This post joins the driven bogie to the deck of a camera dolly. It is fixed in the bogie, while the deck's housing slides ±3 mm and turns ±6° on it.

Heights are from the top of the bogie block:
- the block has a 15.03 mm socket 11 mm deep, then an M12 thread down to 33 mm;
- a loose ring, 15 mm bore, stands from 0 to 12 mm and is guided by the housing's lower bush, centred at 4.5 mm;
- the upper bronze bush, about 15.01 mm bore as fitted, lies from 41 to 50 mm;
- a collar of 15.1 mm bore lies from 53 to 79 mm, and the post must keep it from lifting off.

Tyre grip gives up to 175 N sideways at the rail, 95.5 mm below the block's top. The post must go in and out from above with a hexagon key. Outdoor use; 40 a year.

The post must be rigid in the bogie yet free in the bushes, so it tightens on its own shoulder at the bottom of the socket and clamps none of the sliding parts. The shoulder bears on a ring of only 40 mm² of the block's aluminium (6061-T6, yield 276 MPa). The usual 80 N m for an M12 would crush it, so the post is tightened to 15 N m. That gives about 6.2 kN, or 156 MPa on the ring, and the side load takes off at most 122 MPa at its edge, so the shoulder stays shut. At the opposite edge it adds as much: 278 MPa, which just reaches yield, but only if neck and socket took none of the moment. The short neck stretches too little to keep the post tight by itself: its thread is set with medium-strength thread lock, which the key can still break.

The shank is 14.96 mm, which leaves about 0.05 mm in the upper bush. It runs from 11 mm below the block's top to 79 mm above, where a 22 mm head, 14 mm high, retains the collar. The head has a 10 mm hexagon socket, 7 mm deep.

The side load bends the post at the lower bush by 175 N × 100 mm = 17.5 N m, or 53 MPa in the shank. Between shoulder and thread is a 9.4 mm neck. If it took the whole moment without help from the socket, it would see 215 MPa plus 90 MPa from tightening. That calls for quenched and tempered 42CrMo4. It is turned from bar with the shank against the tailstock, the socket is broached, and the steel is blackened. Blackening alone does not keep off rust outdoors: the shank below the collar is coated with water-resistant grease when the post is fitted, the hexagon socket is filled with it, and the outside of the head is wiped over with it. The thread stays dry for the thread lock, and so does the shoulder: greased, it would let 15 N m pull harder than 6.2 kN and overload the ring.

The model, in build123d:

```python
"""Drive post."""

from functools import cache
from build123d import *

RAIL_D = 35
RAIL_Z = 40
TREAD_D = 95.4
TYRE_GIVE = 0.2  # under the dolly's weight
AXLE_Z = RAIL_Z + RAIL_D / 2 + TREAD_D / 2 - TYRE_GIVE
BOGIE_FLOAT = 3
RUNNING = 0.04
B6002 = (15, 20.4, 32, 9)
BLOCK_TOP = 45
BLOCK_BOSS = 3
POST_HEAD_D = 22
POST_HEAD_H = 14
POST_PILOT = 10
POST_THREAD = 20
POST_SEAT = POST_PILOT + 1  # depth of the block's socket, where the post's shoulder lands
COLLAR_H = 13
DECK_TOP = 215
POST_LOW = AXLE_Z + BLOCK_TOP + BLOCK_BOSS


def half_section(*points):
    """The profile of a round piece from (radius, z) corners; a third number chamfers that corner."""
    outline = []
    for before, point, after in zip(points[-1:] + points[:-1], points, points[1:] + points[:1]):
        here = Vector(*point[:2])
        outline += [here + (Vector(*p[:2]) - here).normalized() * point[2] for p in (before, after)] if len(point) > 2 else [here]
    with BuildSketch(Plane.XZ) as sketch:
        Polygon(*outline, align=None)
    return sketch.sketch


@cache
def round_body(*points):
    with BuildPart() as body:
        revolve(half_section(*points), Axis.Z)
    return body.part


def drilled(d, depth, point=0.3):
    return round_body((0, 0), (d / 2, 0), (d / 2, -depth), (0, -depth - point * d))


def holes(shape, places):
    with Locations(*places):
        add(shape, mode=Mode.SUBTRACT)


def bogie_post(d, pilot, rise):
    r, low, top = d / 2, -pilot, DECK_TOP + 1 + rise + COLLAR_H - POST_LOW
    with BuildPart() as post:
        revolve(half_section((0, low - POST_THREAD), (6, low - POST_THREAD, 1.2), (6, low - 4), (4.7, low - 4), (4.7, low), (r, low, 0.5), (r, top), (POST_HEAD_D / 2, top), (POST_HEAD_D / 2, top + POST_HEAD_H, 1.5), (0, top + POST_HEAD_H)), Axis.Z)
        holes(drilled(10, 10, 0.18), [Pos(0, 0, top + POST_HEAD_H)])
        with BuildSketch(Plane.XY.offset(top + POST_HEAD_H)):
            RegularPolygon(5.05, 6, major_radius=False)
        extrude(amount=-7, mode=Mode.SUBTRACT)
    return post.part


@cache
def make_drive_post():
    return bogie_post(B6002[0] - RUNNING, POST_SEAT, BOGIE_FLOAT)  # tightened on its shoulder, so that it is free to slide


result = make_drive_post()
```
